We need the vessel of a laboratory dropping funnel, 400 a year. Heights are from its lower end, on its upright axis.

- At 0 it meets a valve stem, 10 mm outside and 5 mm bore.
- At 114 mm it meets a socket, 26 mm outside and 20 mm bore.
- A gas tube, 8 mm outside and 5 mm bore, meets it at the side. The tube's axis crosses the vessel's at 109 mm and slopes 20° down and outward. The tube ends 25 mm along that line.

All three neighbours are borosilicate 3.3, and the connections must be permanent and gas-tight. A second valve stands alongside, so stay within 24 mm of the axis everywhere but at the gas connection.

It must hold 75 mL below the gas opening and drain completely. Inside it sees full vacuum, solvents, hydrochloric acid and up to 130 °C. The shop has a glass lathe and burners but no blowing moulds.

The neighbours are borosilicate 3.3, and the same glass fuses to them without a mismatch in expansion. It also stands the acid and solvents. With no mould, I start from 40 mm tube, neck and blow both ends on the lathe, and blow the port out of the shoulder.

A 2 mm wall leaves a 36 mm bore, or 1018 mm². The 78 mm of straight bore up to the port's lower edge holds about 80 mL, and the rounded bottom brings it to nearly 92. Vacuum loads the wall with 0.1 × 20 / 2 = 1 MPa, so thicker glass would only add weight.

The floor falls at 25° or more to the 5 mm outlet, so nothing stays behind. Large radii, 19 mm outside and 17 mm inside at the bottom, keep the blown wall even. The port ends in a short lip of the gas tube's own size, with a 2 mm blend at its root, so the later seal is tube to tube and away from the vessel's wall.

The model, in build123d:

```python
"""Body, upright on the funnel's axis. Z starts at the funnel's lower end, so the brief's 0 lies at BODY_Z, 110.5 mm."""

from math import cos, radians, sin
from build123d import *

TAPER = 1 / 20  # 1:10 on the diameter, for the ground joint
JOINT_R, JOINT_L = 12, 40  # standard taper 24/40, cone and socket
JOINT_TIP = JOINT_R - JOINT_L * TAPER
OUTLET_Z = 92.5
SOCKET_Z = 224.5
UPPER_PORT_Z = 219.5
BODY_R = 20
SOCKET_R = 13
BODY_WALL = 2
ARM_SLOPE = 20
TUBE_R, BORE_R = 4, 2.5  # 8 x 1.5 gas tube; the valve stem has the same bore
UPPER_PORT_L = 25
UPPER_SEAL_R = 2
STEM_R = 5
STEM_L = 18
BODY_Z = OUTLET_Z + STEM_L
BODY = [(STEM_R, BODY_Z), (STEM_R, 113, 3), (BODY_R, 120, 19), (BODY_R, 217.5, 11), (SOCKET_R, 223, 1.5), (SOCKET_R, SOCKET_Z)]
BODY_ROOM = [(BORE_R, BODY_Z), (BORE_R, 114, 5), (BODY_R - BODY_WALL, 121.3, 17), (BODY_R - BODY_WALL, 216.5, 9),
             (JOINT_TIP, 222.5, 3), (JOINT_TIP, SOCKET_Z)]  # it holds 92 mL below the port


def port(z, slope):
    """A plane on the funnel's axis that looks out along a side port."""
    return Plane((0, 0, z), x_dir=(0, 1, 0), z_dir=(cos(radians(slope)), 0, sin(radians(slope))))


UPPER_PORT = port(UPPER_PORT_Z, -ARM_SLOPE)


def solid(profile):
    """The profile, closed along the axis."""
    return [(0, profile[0][1]), *profile, (0, profile[-1][1])]


def turned(outline, plane=Plane.XY):
    """A closed outline revolved about the plane's normal."""
    with BuildPart() as part:
        with BuildSketch(Plane.YZ) as section:
            Polygon(*[point[:2] for point in outline], align=None)
            for r, z, radius in [point for point in outline if len(point) == 3]:
                fillet(section.vertices().sort_by_distance((r, z, 0))[0], radius)
        revolve(axis=Axis.Z)
    return plane.location * part.part


def seams(part):
    """The edges along which branches run into a wall."""
    return part.edges().filter_by(GeomType.BSPLINE)


with BuildPart() as body:
    add(turned(solid(BODY)))
    with BuildSketch(UPPER_PORT.offset(UPPER_PORT_L)):
        Circle(TUBE_R)
    extrude(amount=-UPPER_PORT_L / 2)
    fillet(seams(body), UPPER_SEAL_R)
    add(turned(solid(BODY_ROOM)), mode=Mode.SUBTRACT)
    with BuildSketch(UPPER_PORT.offset(UPPER_PORT_L)):
        Circle(BORE_R)
    extrude(amount=-UPPER_PORT_L / 2, mode=Mode.SUBTRACT)

result = body.part
```
